Coolant and chips must stay out of the encoder room at the back of a servo motor, and this part closes it. It lies on the flat rear face of a cast bracket, about 176 mm across with cut-back corners, and presses on an O-ring of 2 mm cord in a groove 1.5 deep, whose outer edge is at radius 79.35 from the shaft axis.

Seen from behind, the bracket has M5 threads at x 47.5, y 80 and its quarter turns. Heads of M8 bolts, 13 across, sit in notches at x -47.5, y 80 and its quarter turns, and must stay within reach. A raised pad on top, about 41 wide, ends 90 above the axis. The corners are cut back round the motor's four mounting screws, which lie on a 200 mm circle, and this leaves each side about 107 wide before the notches. Fitters take the cover off to service the encoder, whose highest part ends about 7 mm inside the face. There is 39 mm free behind the face, and 1,500 are needed a year.

Nothing inside needs a dome, so a flat plate is enough and takes no forming tool. I laser cut it from 3 mm DC01 and paint it against coolant. The O-ring stands 0.5 mm out of its groove, a quarter of its cord, and the flat sheet squeezes it evenly when the four screws draw down.

The outline follows the bracket but stays inside its edge, at 172 mm across. That leaves nearly 2 mm on the four sides, but only about 0.4 mm in the cut-back corners and beside the tongue, and play in the screw holes can take 0.25 mm of it. A rough casting edge may leave the sheet overhanging slightly there; I accept that, as it doesn't reach the seal. A tongue 40 wide follows the top pad and stops 0.5 mm short of its top. The corners over the bolt heads are notched, so those bolts stay accessible. The notches have rounded inner corners: a sharp one would reach radius 78.7 and open the O-ring groove, while the rounded one leaves about 1.2 mm of cover outside it. The screw holes are 5.5 mm.

The part in build123d (millimetres):

```python
"""Rear cover."""

import math
from build123d import *

LEAD = 0.5  # from the tongue's end to the top of the pad
CLEAR = {2: 2.4, 2.5: 2.9, 3: 3.4, 4: 4.5, 5: 5.5, 8: 9, 12: 13.5}
SIZE = 180
MOUNT_PCD = 200
MOUNT_XY = MOUNT_PCD / 2 * math.cos(math.radians(45))
RECESS_R, EDGE_R = 16, 1
ARM = MOUNT_XY - RECESS_R  # half the width of each face
TIE_X, TIE_Y = 47.5, 80
REAR_HALF = 89
PAD_W = 42
NOTCH_X = 37.5
NOTCH_Y = 70
NOTCH_R = 5
COVER_T, COVER_INSET, COVER_NOTCH, COVER_R = 3, 3, 0.5, 3  # outline


def pinwheel(x, y):
    return [(x, y), (-y, x), (-x, -y), (y, -x)]


def square_of(pitch):
    return pinwheel(pitch / 2, pitch / 2)


COVER_HOLES = pinwheel(TIE_X, TIE_Y)


def cross_section(half, arm=ARM, edge=EDGE_R):
    """The motor's outline: a square whose corners are cut back round the mounting screws."""
    with BuildSketch() as outline:
        Rectangle(2 * half, 2 * half)
        with Locations(*square_of(2 * arm + SIZE)):
            RectangleRounded(SIZE, SIZE, MOUNT_XY - arm, mode=Mode.SUBTRACT)
        fillet([v for v in outline.vertices() if max(abs(v.X), abs(v.Y)) > half - 0.01], edge)
    return outline.sketch


def notches(margin=0.0):
    """The four notches for the heads of the tie bolts."""
    with BuildSketch() as corners:
        with PolarLocations(0, 4):
            with Locations((margin - NOTCH_X, NOTCH_Y - margin)):
                RectangleRounded(SIZE / 6, SIZE / 6, NOTCH_R, align=(Align.MAX, Align.MIN))
    return corners.sketch


def cover_outline():
    with BuildSketch() as outline:
        add(cross_section(REAR_HALF - COVER_INSET, ARM - COVER_INSET / 2, COVER_R))
        with Locations((0, SIZE / 2 - LEAD)):
            RectangleRounded(PAD_W - 2, 20, COVER_R / 2, align=(Align.CENTER, Align.MAX))
        add(notches(COVER_NOTCH), mode=Mode.SUBTRACT)
        with Locations(*COVER_HOLES):
            Circle(CLEAR[5] / 2, mode=Mode.SUBTRACT)
    return outline.sketch


with BuildPart() as cover:
    extrude(cover_outline(), COVER_T)

result = cover.part
```
